We need the plate that ties the four arm roots of a camera drone together from above. Datum: the aircraft's centre, nose to -y.

- Arm sockets lie at 45° to the axes, with flat tops in one plane. Each has four M3 threads, 136 and 161 mm out and 16 mm either side of its centreline, and a 16 mm hole down through it, 150 mm out on the centreline.
- Two battery packs stand through the middle, together 142 mm wide (x) and 173 mm long (y), with straps on their outer sides.
- Four M4 screws with 7 mm heads must pass down to the deck below at x ±90.6, y ±52.8.
- Speed controllers lie beneath, along all four sides, centred 104 mm out at nose and tail and 107 mm at the flanks. Each is 45 mm long, from 26 to 71 mm off the middle of its side, with its case 16 mm under the plate. They need air. Leads for a fan and two antennas come up at y ±104.
- The body skin's rim lies 144 mm from the centre at nose and tail, 130 mm at the flanks and 175 mm at the arms.

At full thrust the arms press each side of the plate with 460 N, end to end. Forty a year.

The load is compression in a thin plate, so buckling decides the thickness. I make a ring round a 164 × 180 mm well, which clears packs and straps. Slots for the controllers' air leave two strips in each side, 16 mm together.

The free span between the sockets' inner screws is 170 mm, with the ends held flat on the sockets. Counting the side as slotted all along, 2 mm plate buckles at 4π² × 71,700 × 10.7 / 170² = 1,050 N. At 1.5 mm it would be 440 N, under the load. The direct stress is only 460 / 32 = 14 MPa.

The plate is 7075, cut by laser: every feature is a through-cut, so it needs no tool. The laser leaves bare edges where leads pass and hands reach for the packs, and these would chafe the one and cut the other. So I have all edges deburred on both faces, and the two lead slots lined with rubber edging for 2 mm sheet, before the plate is fitted. The edging is 1 mm thick inside the slot, which leaves the leads 38 × 12 mm. Four 9 mm holes let the M4 heads pass. Ten slots open the ring: one each at nose and tail for the leads, eight more for air. At the flanks these lie over only 14 mm of each controller's 45 mm; the rest gets its air through the gap under the plate, which is open to the well. A 16 mm hole lies over each socket. The outline runs out to a tab at each arm and has rounded corners.

CAD program (CadQuery, mm):

```python
"""Upper deck. z = 0 is its underside, on the sockets' tops, 12.5 mm above the arms' mid-plane."""

import math
import cadquery as cq

ARM_ANGLES = (225, 315, 135, 45)  # front left, front right, rear left, rear right, as seen from in front of the aircraft
QUADRANTS = ((-1, -1), (1, -1), (-1, 1), (1, 1))
CLEAR = {2.5: 2.9, 3: 3.4, 4: 4.5}
PLATE = 2
SOCKET_LUGS = [(r, 16 * s) for r in (136, 161) for s in (-1, 1)]
SOCKET_WINDOWS, SOCKET_WINDOW = (150, 174), 16
WELL_X, WELL_Y, DECK_X, DECK_Y, DECK_TIP = 82, 90, 114, 120, 167
ESC_OUT = (104, 107)
DECK_SLOT = (40, 14)
DECK_SLOT_OUT = (104, 100)
LEG_ROOT = (90, 52)
LEG_KNEE = (242, 262)
LEG_BEARING = math.degrees(math.atan2(LEG_KNEE[1] - LEG_ROOT[1], LEG_KNEE[0] - LEG_ROOT[0]))
BLOCK_POST = 1


def polar(radius, degrees, across=0):
    a = math.radians(degrees)
    return (
        radius * math.cos(a) - across * math.sin(a),
        radius * math.sin(a) + across * math.cos(a),
    )


def all_round(quarter):
    """The corners of one quadrant, mirrored about both axes."""
    half = [*quarter, *[(x, -y) for x, y in reversed(quarter)]]
    return half + [(-x, y) for x, y in reversed(half)]


def leg_spot(u, v=0):
    """A point in plan, u along and v across the landing leg at +x, +y; the M4 screws lie by the legs' roots."""
    x, y = polar(u, LEG_BEARING, v)
    return LEG_ROOT[0] + x, LEG_ROOT[1] + y


def leg_spots(*along):
    return [(sx * leg_spot(u)[0], sy * leg_spot(u)[1]) for sx, sy in QUADRANTS for u in along]


def from_centre(edge):
    return math.hypot(edge.Center().x, edge.Center().y)


DECK_SCREWS = [polar(r, angle, w) for angle in ARM_ANGLES for r, w in SOCKET_LUGS]
DECK_SLOTS = [(0, DECK_SLOT_OUT[0]), (0, -DECK_SLOT_OUT[0])]  # this plate has those at tail and nose, for the fan and antenna leads; rubber edging lines them


def deck_ring():
    tip = [polar(DECK_TIP, 45, w) for w in (21, -21)]
    corners = all_round([
        (tip[0][0] - tip[0][1] + DECK_Y, DECK_Y),
        tip[0],
        tip[1],
        (DECK_X, DECK_X - tip[1][0] + tip[1][1]),
    ])
    well = cq.Workplane("XY").rect(2 * WELL_X, 2 * WELL_Y).extrude(PLATE).edges("|Z").fillet(12)
    return (
        cq.Workplane("XY")
        .polyline(corners).close()
        .extrude(PLATE)
        # the roots of the four tips, then the tips' own corners
        .edges("|Z").filter(lambda e: from_centre(e) < 160).fillet(15)
        .edges("|Z").filter(lambda e: from_centre(e) > 160).fillet(5)
        .cut(well)
        .pushPoints(DECK_SCREWS).circle(CLEAR[3] / 2).cutBlind(PLATE)
        .polarArray(SOCKET_WINDOWS[0], 45, 360, 4).circle(SOCKET_WINDOW / 2).cutBlind(PLATE)
        .pushPoints(DECK_SLOTS).slot2D(*DECK_SLOT).cutBlind(PLATE)
    )


def make_upper_deck():
    return (
        deck_ring()
        .pushPoints(leg_spots(BLOCK_POST)).circle(4.5).cutBlind(PLATE)
        .rarray(108, 2 * ESC_OUT[0], 2, 2).slot2D(44, 14).cutBlind(PLATE)
        .rarray(WELL_X + DECK_X, 44, 2, 2).slot2D(36, 16, 90).cutBlind(PLATE)
    )  # all edges deburred after the laser


result = make_upper_deck()
```
